A hand-turned sprocket drives a long 08B chain round three others. If the chain went slack, it could climb off the driving teeth. Design the block that stops it; one a year.

Take the sprocket's axis and the steel beam under it as datum. The chain's outer edge runs round the axis at a radius of 58.4 mm, between 3.7 and 17.5 mm above the beam. The block is fixed to the end of an aluminium bar, 40 wide and 29 high, which stands on the beam. The bar's end face is 85.3 from the axis and square to the radius. It has two M5 threads, 10 mm to each side of that radius and 20.5 above the beam. The chain may rub on the block, and nobody will grease it.

The chain has to be kept from lifting, not guided all the time, so the block stands just clear of it. Acetal suits the occasional rub: it slides dry on steel and doesn't wear the link plates.

The piece is sawn from bar, 40 x 29 mm like its support, and 26 mm long. Its face then stands 59.3 from the axis and leaves 0.9 mm to the chain, far less than a roller needs to climb out of its tooth. The block's height covers the chain with room above and below.

Two 5.5 mm holes run through it, countersunk in the chain's face so that the heads lie flush. They sit high, 20.5 mm above the beam, so only the lowest 3 mm of the heads lie level with the chain, which rubs mainly on plastic.

The part in FreeCAD (millimetres):

```python
"""Chain slipper. The origin is the middle of the face that lies against the aluminium bar, 14.5 above the beam; x runs towards the sprocket's axis, z up."""

import FreeCAD as App
import Part
from FreeCAD import Vector

NX = Vector(-1, 0, 0)
CLEAR = {4: 4.5, 5: 5.5, 6: 6.6, 8: 9, 10: 11, 12: 13, 16: 17}


def drilled(at, along, d, depth, sink):
    """A hole with its mouth. depth is that of the full diameter; sink the mouth's diameter."""
    hole = Part.makeCylinder(d / 2, depth, at, along)
    mouth = Part.makeCone(sink / 2, d / 2, (sink - d) / 2, at, along)
    return hole.fuse(mouth)


GUARD_H = 29
SLIPPER_L = 26
SLIPPER_W = 40
SLIPPER_SCREW_Y = (-10, 10)

bar = Part.makeBox(SLIPPER_L, SLIPPER_W, GUARD_H, Vector(0, -SLIPPER_W / 2, -GUARD_H / 2))
holes = [drilled(Vector(SLIPPER_L, y, 6), NX, CLEAR[5], SLIPPER_L + 2, 11.4) for y in SLIPPER_SCREW_Y]

result = bar.cut(holes).removeSplitter()
Part.show(result)
```
